An axial fan cools an oven's magnetron and transformer with room air drawn through the rear wall; this is its rotor. The motor stands between that wall and the rotor, turns at 2,600 rpm, clockwise seen from the shaft's end, and is rated at 18 W. Its shaft is 4 mm across and 3.3 over a flat that runs 10 mm back from the end. Measured from the shaft's end, the motor's bridge lies 16 mm behind, with two screw heads 2.4 high at radius 24, and the surrounding shroud is 99 across at the blades and ends 1 mm in front. About 9 L/s are wanted. The rotor must not creep off the shaft, and a spring ring of 8.6 bore and 3.5 width is available to clamp it. Build rate: 200,000 a year.

The air is at room temperature when it meets the blades, so polypropylene will do; it is light and cheap to mould.

Six blades, 1.4 mm thick, are pitched at 22°. Seen along the shaft they don't overlap, so the mould can open straight, without slides. The hub's side tapers 1° both ways from the parting line: toward the front above the blades, and toward the rear below them. With a single taper toward the front, it would widen below each blade, where the rear half of the mould draws off, by up to 5.5 × tan 1° = 0.1 mm. Between the blades the parting line slants from one blade's high edge to the next one's low edge, so that the halves of the mould close there without rubbing. The blades reach 95 mm across and leave 2 mm to the shroud. Tip speed is π × 0.095 × 2,600 / 60 = 13 m/s. The airflow still has to be measured.

The hub is 26 mm across and hollow behind, which keeps its wall thin. A slit core inside it grips 6.5 mm of the shaft: the flat carries the torque, and the bore is 0.06 mm tight. The spring ring slides over the slit core up to a shoulder and keeps the grip as the plastic relaxes.

The part in CadQuery (millimetres):

```python
"""Impeller. z runs along the shaft, away from the motor; the shaft's end is at z = 6."""

import math
import cadquery as cq

FAN_D = 94
FAN_SHAFT = (4, 3.3)
DRAFT = 1
HUB_RING = (8.6, 3.5)


def peg(d, z0, z1, draft=0):
    """Round, d across at z0, and narrowing by its draft toward z1."""
    h = abs(z1 - z0)
    if not draft:
        return cq.Workplane("XY", origin=(0, 0, min(z0, z1))).circle(d / 2).extrude(h)
    end = d / 2 - h * math.tan(math.radians(draft))
    return cq.Workplane(obj=cq.Solid.makeCone(d / 2, end, h, cq.Vector(0, 0, z0), cq.Vector(0, 0, z1 - z0)))


def flatted(shaft, z0, z1, play=0):
    """A shaft (diameter, size over the flat), with its flat toward -y."""
    d, over = shaft[0] + play, shaft[1] + play
    flat = (
        cq.Workplane("XY", origin=(0, d / 2 - over, z0))
        .box(2 * d, d, z1 - z0, centered=(True, False, False))
    )
    return peg(d, z0, z1).intersect(flat)


def ring_seat(z0, z1):
    return peg(HUB_RING[0] - 0.03, z0, z1, -0.6)


def slit(z):
    """Lets the ring squeeze a hub on its shaft."""
    return cq.Workplane("XY", origin=(0, 0, z)).rect(12, 1).extrude(5, taper=0.6)


BLADES = 6
BLADE_PITCH = 22
FAN_HUB = 26


def blade(under=0.7, over=0.7):
    """One blade's plan, between two pitched planes."""
    plan = (
        cq.Workplane("XY", origin=(0, 0, -20))
        .polyline([
            (FAN_HUB / 2 - 3, -5),
            (FAN_D / 2 - 3, -16),
            (FAN_D / 2 + 1.5, 0),
            (FAN_D / 2 - 3, 16),
            (FAN_HUB / 2 - 3, 5),
        ])
        .close()
        .extrude(40)
        .edges("|Z and >X").fillet(25)
        .edges("|Z and (<Y or >Y)").fillet(7)
    )
    slab = (
        cq.Workplane("XY", origin=(0, 0, -under))
        .box(60, 120, under + over, centered=(False, True, False))
        .rotate((0, 0, 0), (1, 0, 0), BLADE_PITCH)
    )
    return plan.intersect(slab)


def hub_foot():
    """The hub's side below the blades; it narrows toward the motor, where the mould's rear half draws off."""
    foot = peg(FAN_HUB + 0.3, 2.2, -4, DRAFT)
    notch = (  # down to a blade's middle, and slanting up to the high edge of the blade before it
        cq.Workplane("YZ", origin=(9, 0, 0))
        .polyline([(-7.3, 2.3), (-5.4, -2.2), (5.5, 2.3)])
        .close()
        .extrude(20)
    )
    for i in range(BLADES):
        foot = foot.cut(notch.rotate((0, 0, 0), (0, 0, 1), i * 360 / BLADES))
    return foot


fan = peg(FAN_HUB, -4, 8, DRAFT).union(hub_foot())
one_blade = blade()
for i in range(BLADES):
    fan = fan.union(one_blade.rotate((0, 0, 0), (0, 0, 1), i * 360 / BLADES))

result = (
    fan
    .cut(peg(FAN_HUB - 3.6, -4, 6, DRAFT))
    .union(ring_seat(-0.5, 6))
    .union(peg(HUB_RING[0] + 0.6, 6, HUB_RING[1] - 0.5, DRAFT))
    .cut(flatted(FAN_SHAFT, -0.5, 6, -0.06))
    .cut(slit(-0.5))
)
```
